- Joins the front and rear end plates of a desktop router's base, one at each side. One piece must serve both sides, turned half round. 1,600 a year.
- Datum: outer lower edge; u inward, v up. The plates' inner faces are 506 mm apart.
- M5 screws come through both plates at (7, 7), (35, 7) and (7, 37).
- Underneath: rubber feet on M6 screws at u = 21, 30 mm from each end.
- Outer face: a cable shelf on M4 screws at v = 23, at 24, 174 and 324 mm from the rear end.
- A 3 mm sheathed lead runs the full length near v = 39, on the inner side.
- Room: limit switches stand near both ends at u 18 to 40, v 30 to 58. The gantry passes above v = 55, its bearing blocks above v = 15 from u = 41.
- Loads: a stalled drive pulls the plates apart with 1,060 N per side, at v = 35 on the rear plate and about v = 64 on the front one; each foot carries about 150 N. Coolant drips.

Everything except the cross holes and end threads runs the full length, so I extrude it in 6063 and anodise it. An L, 42 wide and 44 high with legs 14 thick, reaches all three end screws and leaves its inner corner open for the switches.

The screw ports are part of the section at 4.2 mm and are tapped M5, 17 mm deep, at both ends. They don't share the 1,060 N evenly, because it acts high up. At the front plate, levered about the two lower screws, the top one takes up to 1,060 x (64 - 7) / (37 - 7), about 2,000 N. An M5 of class 8.8 carries four times that, and so do three diameters of thread in the aluminium. Between the ports the legs are hollow. The outer walls stay 6 mm thick because the feet and the shelf screw into them, six pitches of thread for the M6. The inner walls carry no threads and are 2 mm.

The lead gets a 3.4 mm round groove set 1.2 mm into the inner face. Its mouth is 2.4 mm, so a 3 mm sheath snaps in and stays without clips. The shelf holes are drilled in every piece, used or not, which keeps one part for both sides.

The model, in CadQuery:

```python
"""Side profile, drawn standing on end: x is u, y is v, and z runs along it, from 0 at the front end to -506 at the rear on the side that carries the shelf. So the underside looks along -y, and the outer face along -x."""

import cadquery as cq

PITCH = {2: 0.4, 3: 0.5, 4: 0.7, 5: 0.8, 6: 1, 8: 1.25}  # ISO metric coarse
LEAD_GROOVE_D = 3.4
LEAD_GROOVE_IN = 1.2
FOOT_SCREW = 6
Y_SPAN = 506
SIDE_W, SIDE_H, SIDE_T = 42, 44, 14  # L profile
SIDE_PORTS = [(SIDE_T / 2, SIDE_T / 2), (SIDE_W - SIDE_T / 2, SIDE_T / 2), (SIDE_T / 2, SIDE_H - SIDE_T / 2)]
SIDE_THREAD_DEEP = 17
SIDE_FLOOR, SIDE_WALL = 6, 2  # the two tapped walls, and the others
SIDE_GROOVE_V = 39
FOOT_U, FOOT_INSET = SIDE_W / 2, 30
SIDE_FEET = [-FOOT_INSET, FOOT_INSET - Y_SPAN]
SHELF_SCREW_V, SHELF_SCREW_INSET, SHELF_SCREW_PITCH = 23, 24, 150
SIDE_SHELF = [SHELF_SCREW_INSET + k * SHELF_SCREW_PITCH - Y_SPAN for k in range(3)]


def side_void(u, v, width, height):
    """Rounded hollow along the whole profile, with its low corner at (u, v)."""
    return (
        cq.Workplane("XY", origin=(u, v, -Y_SPAN))
        .box(width, height, Y_SPAN, centered=False)
        .edges("|Z")
        .fillet(1.5)
    )


boss, void = SIDE_T - SIDE_WALL, SIDE_T - SIDE_WALL - SIDE_FLOOR

profile = (
    cq.Workplane("XY")
    .polyline([(0, 0), (SIDE_W, 0), (SIDE_W, SIDE_T), (SIDE_T, SIDE_T), (SIDE_T, SIDE_H), (0, SIDE_H)])
    .close()
    .extrude(-Y_SPAN)
    .edges("|Z")
    .fillet(1)
    .cut(side_void(boss, SIDE_FLOOR, SIDE_W - 2 * boss, void))
    .cut(side_void(SIDE_FLOOR, SIDE_T, void, SIDE_H - SIDE_T - boss))
)

# Ports, and the lead groove
ports = cq.Workplane("XY").pushPoints(SIDE_PORTS).circle((5 - PITCH[5]) / 2).extrude(-Y_SPAN)
groove = (
    cq.Workplane("XY")
    .center(SIDE_T - LEAD_GROOVE_IN, SIDE_GROOVE_V)
    .circle(LEAD_GROOVE_D / 2)
    .extrude(-Y_SPAN)
)
profile = profile.cut(ports).cut(groove)

# Threads in both ends of the ports
front_threads = cq.Workplane("XY").pushPoints(SIDE_PORTS).circle(5 / 2).extrude(-SIDE_THREAD_DEEP)
rear_threads = (
    cq.Workplane("XY", origin=(0, 0, -Y_SPAN))
    .pushPoints(SIDE_PORTS)
    .circle(5 / 2)
    .extrude(SIDE_THREAD_DEEP)
)
profile = profile.cut(front_threads).cut(rear_threads)

# Foot screws in the underside, shelf screws in the outer face
feet = (
    cq.Workplane("XZ")
    .pushPoints([(FOOT_U, z) for z in SIDE_FEET])
    .circle(FOOT_SCREW / 2)
    .extrude(-SIDE_FLOOR)
)
shelf = (
    cq.Workplane("YZ")
    .pushPoints([(SHELF_SCREW_V, z) for z in SIDE_SHELF])
    .circle(4 / 2)
    .extrude(SIDE_FLOOR)
)
profile = profile.cut(feet).cut(shelf)

result = profile
```
